A transformer's two outer coils overhang the core, and blocks above and below their free sides, 3,200 a year, hold them 12 mm from steel beds in heat of up to 220 °C. Measured from the core leg's side face and from mid-depth, an upright lifting plate stands 66 out; its upper bed is a finger bent from it with a 5 mm inner radius, 35 to 65 from mid-depth, while the leg is 75 deep to each side and has steel bands on it out to 37.5. In a crane lift the slings pull the plate toward the core, and if only two of the four take the load, one upper block must pass 1.5 kN from plate to leg; the coil's own weight adds less than 100 N to a block.

Besides spacing the coil, this block is a strut: without it the slings would bend the lifting plate in toward the winding. So it fills the whole 66 between leg and plate, with square ends.

It is sawn from pultruded glass polyester strip of a 220 °C grade, 12 thick, which insulates and stays hard in the heat. One edge of the strip is bevelled by 5 before it is cut into pieces, to clear the bend at the root of the finger; otherwise the block would ride on the bend and not seat.

The bevel leaves a face 7 high against the plate. The block is 30 wide and sits between the core's bands and the leg's edge, 40 to 70 from mid-depth, where at least 25 of it meets the plate: 1,500 / (25 × 7) = 8.6 MPa, which is low for this material even across its fibres.

The lower blocks have no bend to clear, but the same part fits there.

CAD program (CadQuery, mm):

```python
"""End block. Lies under or over the free side of an outer coil. Its square ends bear on leg and lifting plate, and its chamfer clears a finger's bend.
Origin: at the leg, mid-width on the face that lies on the bed, 55 from the core's mid-depth. Drawn as under a coil; over one it is turned upside down."""

import cadquery as cq

CLAMP_T = 5
BLOCK_W = 30
BLOCK_T = 12
END_BLOCK_L = 66  # from the outer leg to the lifting plate, which it props against the slings' inward pull
END_BLOCK_SECTION = [(0, 0), (END_BLOCK_L - CLAMP_T, 0), (END_BLOCK_L, CLAMP_T), (END_BLOCK_L, BLOCK_T), (0, BLOCK_T)]

result = cq.Workplane("XZ").polyline(END_BLOCK_SECTION).close().extrude(BLOCK_W / 2, both=True)
```
